- Job: carry one end of a pusher's cross beam at the right height above a linear guide carriage.
- Datum: the centre of the carriage's top face; y is the direction of travel.
- The carriage is 44 mm wide and 76 long, with four M5 threads, 6 mm deep, at x = ±16, y = ±18.
- The beam's underside lies at z = 50. It is 10 mm thick and has clearance holes above the same four points.
- In a jam the pusher gives 400 N along y, 141 mm above the carriage, shared by two of these supports.
- It travels 500 mm at up to 0.5 m/s, all day, in paper dust.
- 120 are needed a year.

Height and hole pattern are given, which leaves the body. A solid block of 6061, 50 x 50 x 50 mm, weighs 0.32 kg with its holes; steel would add about 0.6 kg to each side of a moving beam for no gain.

It is sawn from square bar and drilled with four 5.5 mm through holes, so long M5 screws clamp beam, block and carriage together. The block needs no threads of its own.

I make it 3 mm wider than the carriage on each side. At 44 mm only 3.2 mm of metal would stand outside the holes; at 50 there are 6.2.

In a jam each block sees 400 x 0.141 / 2 = 28 N m. Over the 36 mm between the screw rows that is 780 N on two screws, or 390 N each, which an M5 holds easily. Anodising keeps the faces clean.

The model, in CadQuery:

```python
"""Riser."""

import cadquery as cq

CLEAR = {3: 3.4, 4: 4.5, 5: 5.5, 6: 6.6, 8: 9, 10: 11, 12: 13.5, 16: 17.5}

RISER = (44, 50, 50)
RISER_BOLTS = [(x, y) for x in (-16, 16) for y in (-18, 18)]


def make_riser():
    return (
        cq.Workplane("XY")
        .rect(RISER[0] + 2 * 3, RISER[1])
        .extrude(RISER[2])
        .cut(
            cq.Workplane("XY")
            .pushPoints(RISER_BOLTS)
            .circle(CLEAR[5] / 2)
            .extrude(RISER[2])
        )
    )


result = make_riser()
```
